- Keeps a toy's rear axle from sliding sideways, by filling the room between a fixed bracket and a belt pulley.
- Datum: the vehicle's centre line. The bracket's outer face is at 8.8 mm; the pulley's hub, pressed on the axle, begins at 19.0 mm. Leave 0.4 mm free with the axle centred.
- The axle is 2.0 mm steel wire. Its outer 11 mm is knurled, and the spacer has to pass over that.
- The bracket's face has 2.2 mm holes 5 mm from the axle's centre, which the spacer must not catch.
- It may turn with the axle or stand still. Side load is a fraction of a newton, dry.
- 50,000 a year.

Length is settled by the neighbours: 19.0 − 8.8 − 0.4 = 9.8 mm. What I can choose is the section and how it leaves the mould. HDPE slides dry on steel and moulds in a plain two-plate tool.

The outside tapers by 0.6 degrees from 4.8 to 4.6 mm. The wide end faces the bracket, where it covers the axle's hole and stays 1.5 mm short of the next ones. The bore tapers too, from 2.4 to 2.2 mm, so even its narrow end is loose on the wire and slips over the knurl. Both ends of the bore have a 0.3 mm chamfer, which helps a child thread it on.

The model, in CadQuery:

```python
"""Left spacer. z = 0 is its wide end, 9.2 mm from the vehicle's centre line with the axle centred; z runs outward to the pulley."""

from math import radians, tan
import cadquery as cq

DRAFT = 0.6  # degrees, on moulded walls
SLOPE = tan(radians(DRAFT))
LEAD = 0.3  # chamfer at both ends of the bore
ROD_D = 2.0
PLAY = 0.2  # running fits
RUN_BORE = ROD_D + PLAY
BRACKET_W = 17.6
END_FLOAT = 0.8
SPACER_Y = (BRACKET_W + END_FLOAT) / 2
SLEEVE_D = 4.8
BELT_Y = -22.0
PULLEY_HUB_W = 6.0

length = -BELT_Y - PULLEY_HUB_W / 2 - SPACER_Y

spacer = (
    cq.Workplane("XZ")
    .polyline([
        (RUN_BORE / 2 + length * SLOPE, 0),
        (SLEEVE_D / 2, 0),
        (SLEEVE_D / 2 - length * SLOPE, length),
        (RUN_BORE / 2, length),
    ])
    .close()
    .revolve(360, (0, 0, 0), (0, 1, 0))
    .edges("%CIRCLE")
    .filter(lambda e: e.radius() < SLEEVE_D / 3)
    .chamfer(LEAD)
)

result = spacer
```
